- Holds a small gearmotor down in its seat in a mobile robot.
- Datum in mm: midway between two screw bosses, on their top faces; z up, x along the motor, y across it.
- Bosses at y ±10, for 2 mm screws.
- The motor's axis passes at z -2.3 and slopes 23° down towards +x. The can is a 12 mm round with flats above and below, 10 apart.
- A circuit board lies at z 10.
- Peak torque 80 mN m about the motor's axis. The motor must not slide endwise when a wheel is pushed on to its shaft by hand.
- The can's height varies slightly from motor to motor.
- 100,000 a year; indoors.

The clamp must press on every motor, though their heights differ. A rigid strap would be loose on some of them, so the roof acts as a spring. PC-ABS is tough enough for that and moulds in one shot.

The roof is 1.6 thick and slopes at 23° with the motor. Two round ribs under it run along the can, 3.2 apart, well within the can's flat top. They stand 0.15 into the motor's space, so tightening the screws bends the roof and makes the grip. Its endwise hold is to be tested. The bent roof pulls open the two inner corners where it meets the channel's sides, for as long as it holds the motor. Sharp corners would see about three times the plain bending stress and might crack. They are rounded to 0.8, half the wall, which brings that down to about one and a half times; the can is round there and leaves the room.

The channel is 12.2 wide at the foot. Its sides lean in by 4°: the can is round there and leaves the room, and the mould's halves can shut on each other along the slope, so no slide is needed. The foot is a strip 7 x 26, 1.6 thick, with 2.3 holes.

The part in build123d (millimetres):

```python
"""Motor clamp. Origin: midway between its screws, on the bosses."""

import math
from build123d import *

CENTRE_Z = 46
CAMBER = 23
DRAFT = 0.6
SHUT_OFF = 4
CORNER_R = 0.8  # half the roof's wall
CLEAR_D = 2.3
CLAMP_X, CLAMP_Y, CLAMP_Z, CLAMP_W, CLAMP_T, CLAMP_GRIP = 19.5, 10, 40, 7, 1.6, 0.15  # the grip springs the clamp's roof
CRUSH_R = 0.5
MOTOR_W = 12
MOTOR_T = 10


def sin(angle):
    return math.sin(math.radians(angle))


def cos(angle):
    return math.cos(math.radians(angle))


def tan(angle):
    return math.tan(math.radians(angle))


SIDES = (1, -1)


def rib(length, thick, height, mode=Mode.ADD, draft=DRAFT):
    """A drafted rib along x, with its crest on z = 0."""
    grow = height * tan(draft)
    Wedge(length + 2 * grow, height, thick + 2 * grow, grow, grow, length + grow, thick + grow, rotation=(90, 0, 0),
          align=(Align.CENTER, Align.MAX, Align.CENTER), mode=mode)


ROOF_H = CENTRE_Z - CLAMP_X * tan(CAMBER) + MOTOR_T / 2 / cos(CAMBER) - CLAMP_Z
ROOF = Plane((0, 0, ROOF_H), x_dir=(0, 1, 0), z_dir=(sin(CAMBER), 0, cos(CAMBER)))


def clamp_channel():
    """The motor's room under the clamp's roof. Its sides lean in over the motor's round can."""
    with BuildPart() as channel:
        with BuildSketch():
            Rectangle(CLAMP_W + 2, MOTOR_W + 0.2)
        extrude(amount=MOTOR_T, taper=SHUT_OFF)
        split(bisect_by=ROOF, keep=Keep.BOTTOM)
        fillet(channel.edges().group_by(Axis.Z)[-2], CORNER_R)  # where the bent roof pulls on the sides
    return channel.part


channel = clamp_channel()
with BuildPart() as clamp:
    with BuildSketch():
        RectangleRounded(CLAMP_W, 2 * CLAMP_Y + 6, 2.5)
    extrude(amount=CLAMP_T)
    with Locations((0, 0, 8)):
        rib(CLAMP_W - 0.4, MOTOR_W + 3, 7)
    split(bisect_by=ROOF.offset(CLAMP_T), keep=Keep.BOTTOM)
    add(channel, mode=Mode.SUBTRACT)
    with Locations(ROOF), Locations([(s * 1.6, 0, CRUSH_R - CLAMP_GRIP) for s in SIDES]):
        Cylinder(CRUSH_R, CLAMP_W - 2, rotation=(90, 0, 0))
    with Locations([(0, s * CLAMP_Y, CLAMP_T) for s in SIDES]):
        Hole(CLEAR_D / 2)

result = clamp.part
```
